A breaker's hand buttons must not be pushed by accident, and staff want to padlock them. Each needs a hinged guard: 14 a row, 2,100 a year.

Take x right and z up from the button's axis, and distances outward from the cover's flat face.

- Button: 24 mm across, 6 mm out.
- Hinge pin, fixed: upright, 4.5 mm thick, at x -30, 7 mm out. It rises from a shoulder at z -15 to z 9. The guard is dropped on it from above, partly open. Round the hinge the cover is cut away, from x -35.3 to -24.7 and from z -24 to 10.
- Staple, fixed: at x 32, 3.4 mm wide, 16 mm high, 25 mm out. A 6 mm shackle passes through it, 17 mm out.
- The guard should open 100° and stop there by itself. Shut, it must not lift off the pin.
- Up to x 43, other windows begin 32 mm below the axis. Beyond that, the closing button has the charging port's flap beside it.

It is worked by one finger, in indoor rooms at -5 to 40 °C, beside 24 V wiring.

The guard is a cup over the button, with a hinge barrel on one side and a forked tongue on the other. I mould all of it in one piece from PC-ABS V0, which is tough and doesn't keep burning. Walls are 2.5 mm, or 2 mm round the pin, and the cup's sides lean by about 1° so that it leaves the mould.

The cup is 46 mm across and 14 mm deep. Its inside stays 5.5 mm clear of the button, so a knock on the guard doesn't reach it.

The fork straddles the staple. A shackle through the staple then stands in the tongue's way, but a flat tongue would meet it only after 11°: the tongue's face is 2.5 mm out, the shackle's near side 14 mm. The free rim of a padlocked guard would lift 10 mm, and a screwdriver could get under it and push the button. So the tongue has a rib across it, just short of the fork's gap, 10 mm high and 2.5 mm thick at its foot. That leaves 1.5 mm to the shackle, and the rim lifts only 1 to 2 mm, too little to get at the face of a button that stands 6 mm out. The fork's gap is 17 mm high round a 16 mm staple, so the shut guard can rise only 0.5 mm and stays on its pin.

The barrel's bore narrows from 5.1 to 4.5 mm, which eases it onto the pin and frees the core. A heel on the barrel meets the cover at 100° and stops the swing.

The part in CadQuery (millimetres):

```python
"""Button guard, shut. The origin is on the hinge pin's axis, level with the button's axis.

x points right, z up and y toward the cover, whose face is at y 7. The button's axis is at x 30.
"""

import math
import cadquery as cq

WALL, DRAFT = 2.5, 1  # of mouldings
GUARD_PIN = -30
GUARD_STAPLE = 32
FLAP_Y = -7
FLAP_H = 46
FLAP_OPEN = 100
KNUCKLE_Z = (-15, 18)
GUARD_WEB = (-7, 7)
HEEL_Z = 11
FLAP_PIN_D = 4.5


def polar(r, angle, about=(0, 0)):
    return about[0] + r * math.cos(math.radians(angle)), about[1] + r * math.sin(math.radians(angle))


def arm(p, q, r1, r2, height, z):
    """Two round ends and the tangents between them."""
    way = math.degrees(math.atan2(q[1] - p[1], q[0] - p[0]))
    spread = math.degrees(math.acos((r1 - r2) / math.dist(p, q)))
    return (
        cq.Workplane("XY", origin=(0, 0, z))
        .moveTo(*polar(r1, way + spread, p))
        .threePointArc(polar(-r1, way, p), polar(r1, way - spread, p))
        .lineTo(*polar(r2, way - spread, q))
        .threePointArc(polar(r2, way, q), polar(r2, way + spread, q))
        .close()
        .extrude(height)
    )


def spindle(d0, y0, d1, y1, x):
    """A solid cone of diameter d0 at y0 and d1 at y1, about an axis along y."""
    return (
        cq.Workplane("XY", origin=(x, 0, 0))
        .polyline([(0, y0), (d0 / 2, y0), (d1 / 2, y1), (0, y1)])
        .close()
        .revolve(360, (0, 0, 0), (0, 1, 0))
    )


def heel_tip():
    return polar((-FLAP_Y - 1.5) / math.sin(math.radians(45)), 135 + FLAP_OPEN)


def flap_barrel(web):
    """The knuckle about z, with a heel that meets the cover at FLAP_OPEN. web: from and to in z."""
    (foot, top), fall = KNUCKLE_Z, 10 * math.tan(math.radians(DRAFT))
    barrel = cq.Workplane("XY", origin=(0, 0, foot)).circle(9 / 2).extrude(HEEL_Z - foot)
    barrel = barrel.union(arm((0, 0), heel_tip(), 4.5, 1.5, top - HEEL_Z, HEEL_Z))
    barrel = barrel.union(
        cq.Workplane("XY", origin=(0, -2, web[0])).box(9, WALL, web[1] - web[0], centered=False)
    )
    roof = (
        cq.Workplane("YZ")
        .polyline([(-10, top - fall), (0, top), (10, top - fall), (0, top + 10)])
        .close()
        .extrude(10, both=True)
    )
    bore = (
        cq.Workplane("XZ")
        .polyline([(0, foot), ((FLAP_PIN_D + 0.6) / 2, foot), (FLAP_PIN_D / 2, top - WALL), (0, top - WALL)])
        .close()
        .revolve(360, (0, 0, 0), (0, 1, 0))
    )
    return barrel.cut(roof).cut(bore)


middle, staple, d = -GUARD_PIN, GUARD_STAPLE - GUARD_PIN, FLAP_H

guard = spindle(d - 0.4, FLAP_Y, d, -FLAP_Y, middle).faces("<Y").edges().fillet(4)
guard = guard.union(flap_barrel(GUARD_WEB))

# drafted rib between the web and the rim
rib_h = -FLAP_Y - (WALL - 2)
inset = 2 * rib_h * math.tan(math.radians(DRAFT))
web_w = GUARD_WEB[1] - GUARD_WEB[0]
rib = (
    cq.Workplane("ZX", origin=(7.5, WALL - 2, 0))
    .rect(web_w, 3)
    .workplane(offset=rib_h)
    .rect(web_w - inset, 3 - inset)
    .loft(ruled=True)
)
guard = guard.union(rib)

# tongue with the opening for the staple
tongue = (
    cq.Workplane("XZ", origin=((middle + staple + 3) / 2, -FLAP_Y, 0))
    .rect(staple + 3 - middle, 24)
    .extrude(WALL)
    .edges("|Y")
    .fillet(1)
)
opening = (
    cq.Workplane("XZ", origin=(staple + 1, -FLAP_Y, 0))
    .rect(8, 17)
    .extrude(WALL)
    .edges("|Y")
    .fillet(1)
)
guard = guard.union(tongue.cut(opening))

# drafted rib across the tongue; it meets a padlock's shackle after 1.5 mm
stop = (
    cq.Workplane("XZ", origin=(staple - 3.5 - WALL / 2, -FLAP_Y - WALL, 0))
    .rect(WALL, 22)
    .extrude(10, taper=DRAFT)
)
guard = guard.union(stop)

cavity = (
    spindle(d - 2 * WALL - 0.4, FLAP_Y + WALL, d - 2 * WALL, -FLAP_Y, middle)
    .faces("<Y")
    .edges()
    .chamfer(1)
)
guard = guard.cut(cavity)

result = guard
```
